This link joins shoulder and elbow of a robot arm. It takes a spigot at each end, and the arm's wires run through it.

Datum: the lower spigot's shoulder, z along the link. The upper spigot's shoulder lies at z 153 and faces it. Both spigots are Ø57.92, 24 mm long and bored Ø45. Each has six M4 radial threads, 60° apart from 30°, and a Ø4 pin at 0°, all 8 mm from its shoulder. The shoulders are Ø68.

A rubber band, 16 mm wide with a free bore of 64.2 mm, will be stretched over each end and must lie smooth.

Worst load: 200 Nm, as bending or as twist. The two ends must not shift against each other in angle, since the arm's accuracy hangs on it. Indoor use; the surface shows. We need 150 a year.

Two spigots on one axis and a plain span between them call for a tube. I turn it from 6061-T6, 153 mm long, and anodise it black.

The bore is Ø58 throughout, which leaves 0.08 mm on diameter for adhesive. The bond carries the load: 200,000 / (π × 29² × 24) = 3.2 MPa in bending. Screws alone would pass it by friction and could creep. Here they only hold while the bond cures, and a pin in a Ø4.03 hole sets the angle at each end.

Outside it is Ø66, which stretches the band by 1.8 mm. The 4 mm wall gives a section modulus of 11,400 mm³, so 18 MPa at 200 Nm. The six screw holes take about a fifth of that section, for some 22 MPa. Their countersinks are Ø9.7, so M4 heads lie below the surface and the band stays smooth.

The model, in CadQuery:

```python
"""Upper tube."""

import math
import cadquery as cq

UPPER_ARM = 267
FIT = 0.03
LEAD_IN = 0.4
CLEAR = {2: 2.4, 2.5: 2.9, 3: 3.4, 4: 4.5, 5: 5.5, 6: 6.6, 8: 9}


def spaced(count, first):
    return [first + k * 360 / count for k in range(count)]


LINK_D = 66
SPIGOT_D = 58
BAND_W = 16
LINK_SCREW, LINK_ANGLES = (4, 10), spaced(6, 30)
LINK_DOWEL, LINK_DOWEL_AT = (4, 10), [0]
LINK_SINK_D = 9.7
HUB_NECK_L, UPPER_ELBOW_NECK_L = 63, 51   # length from the barrel's axis
TUBE_L = UPPER_ARM - HUB_NECK_L - UPPER_ELBOW_NECK_L
SOCKET_DEPTH = 6


def radial(angle):
    """A workplane on the side of the tube, looking outward, with its x along the tube."""
    x, y = math.cos(math.radians(angle)), math.sin(math.radians(angle))
    return cq.Workplane(cq.Plane(origin=(LINK_D / 2 * x, LINK_D / 2 * y, 0), xDir=(0, 0, 1), normal=(x, y, 0)))


part = (
    cq.Workplane("XY")
    .circle(LINK_D / 2)
    .circle(SPIGOT_D / 2)
    .extrude(TUBE_L)
    .faces("|Z")
    .edges()
    .chamfer(LEAD_IN)
)

# The holes round a link's socket, for its screws and its dowel.
bands = [(BAND_W / 2, 0), (TUBE_L - BAND_W / 2, 0)]
for angle in LINK_ANGLES:
    part = (
        part.copyWorkplane(radial(angle))
        .pushPoints(bands)
        .cskHole(CLEAR[LINK_SCREW[0]], LINK_SINK_D, 90, depth=SOCKET_DEPTH)
    )
for angle in LINK_DOWEL_AT:
    part = (
        part.copyWorkplane(radial(angle))
        .pushPoints(bands)
        .hole(LINK_DOWEL[0] + FIT, depth=SOCKET_DEPTH)
    )

result = part
```
